Two arm roots of a quadcopter, each 5 mm thick, meet side by side on a floor plate. Design the piece that holds them down from above and carries two posts. Ten thousand a year.

Take the point midway between the posts as datum, with y pointing away from the frame's centre. The posts stand at (±10, 0), have 6 mm collars, and take M3 screws from below that also locate the arms. At (±15.5, -9) two more M3 screws come up into knurled press nuts. Each nut needs a 4.25 mm hole and 4.4 mm from its axis to any edge, and bears through a 5.6 mm flange. Screws are tightened to 0.9 N m. A circuit board's edge lies at y = -14, and the piece mustn't reach it. The floor-to-deck height leaves 3 mm between roots and posts. No carbon or glass-fibre laminate, please.

The 3 mm space sets the thickness, and the piece is routed from aluminium 6061-T6 sheet in one set-up, then anodised.

Phenolic laminate isn't fit for flight: it creeps under the nuts, the screws slacken, and an arm can work loose. The rest of a frame that flies must be cut from twill carbon-epoxy, and this piece would be too, but the brief bars that here, so aluminium takes its place. Aluminium holds the screws' pull without such creep, and at 69 GPa it is stiffer than the twill's 55 GPa. The piece weighs 4.1 g, about twice as much as in phenolic. It is anodised before the nuts go in, since bare aluminium corrodes against carbon arms. The metal conducts, so the board must keep its gap.

Its inner edge stops at y = -13.5, which clears the board by 0.5 mm and leaves 4.5 mm from each nut's axis. A lobe surrounds each nut; between the lobes the edge is cut back. The post screws pass through 3.1 mm holes, close enough to locate.

The nut holes stay plain and square-edged. A countersink would eat into a seat that is only 10.4 mm² between the 5.6 mm flange and the 4.25 mm hole. At 0.9 N m a screw pulls with about 1,500 N, so the seat sees 144 MPa, 60% of the 240 MPa at which the alloy may begin to yield. A tightening test must show that the nuts' knurls don't turn in the metal. The 0.3 mm bevel is on the outer rim only.

The part in CadQuery (millimetres):

```python
"""Clamp plate."""

import cadquery as cq

DOUBLER_T = 3  # aluminium 6061-T6 sheet; fills the space between the arm roots and the posts
EDGE_BREAK = 0.3  # cut on the face that lies up on the router; tumbling breaks the other edges
M3_CLOSE = 3.1  # for the post screws, which also locate the arms
INNER_X, INNER_Y = 10, 34.5  # arm screw into a short standoff, fore and aft
OUTER_X, OUTER_Y = 15.5, 25.5  # arm screw into a press nut, fore and aft
BAY_Y = 21  # roots and clamp plates end here: a four-in-one speed controller 41 long goes down between them
NUT_HOLE_D = 4.25  # plain and square-edged, so that the nut bears on its whole shoulder
NUT_LOBE = [(21.5, 23.5, 3), (18.5, BAY_Y, 3)]  # the nut needs 4.4 from its axis to any edge
CLAMP_HALF = [(0, 35.5, 6), (10, 39, 5), (16, 36.5, 2), (22.5, 27.5, 2), *NUT_LOBE, (12.5, BAY_Y, 3), (0, 31, 14)]


def rounded(corners, thickness):
    """A plate from corners (x, y, radius)."""
    plate = cq.Workplane("XY").polyline([c[:2] for c in corners]).close().extrude(thickness)
    for x, y, r in corners:
        plate = plate.edges("|Z").edges(cq.selectors.NearestToPointSelector((x, y, thickness / 2))).fillet(r)
    return plate


def whole(half):
    """The corners of a half, and their mirror image across the centre line."""
    return half + [(-x, y, r) for x, y, r in reversed(half) if x]


def two(x, y):
    return [(x, y), (-x, y)]


def make_clamp_plate():
    """Its origin lies between the two standoffs that it carries."""
    return (
        rounded(whole(CLAMP_HALF), DOUBLER_T)
        .translate((0, -INNER_Y, 0))
        .faces(">Z")
        .edges()
        .chamfer(EDGE_BREAK)
        .faces(">Z")
        .workplane(origin=(0, 0, 0))
        .pushPoints(two(INNER_X, 0))
        .hole(M3_CLOSE)
        .pushPoints(two(OUTER_X, OUTER_Y - INNER_Y))
        .hole(NUT_HOLE_D)
    )


result = make_clamp_plate()
```
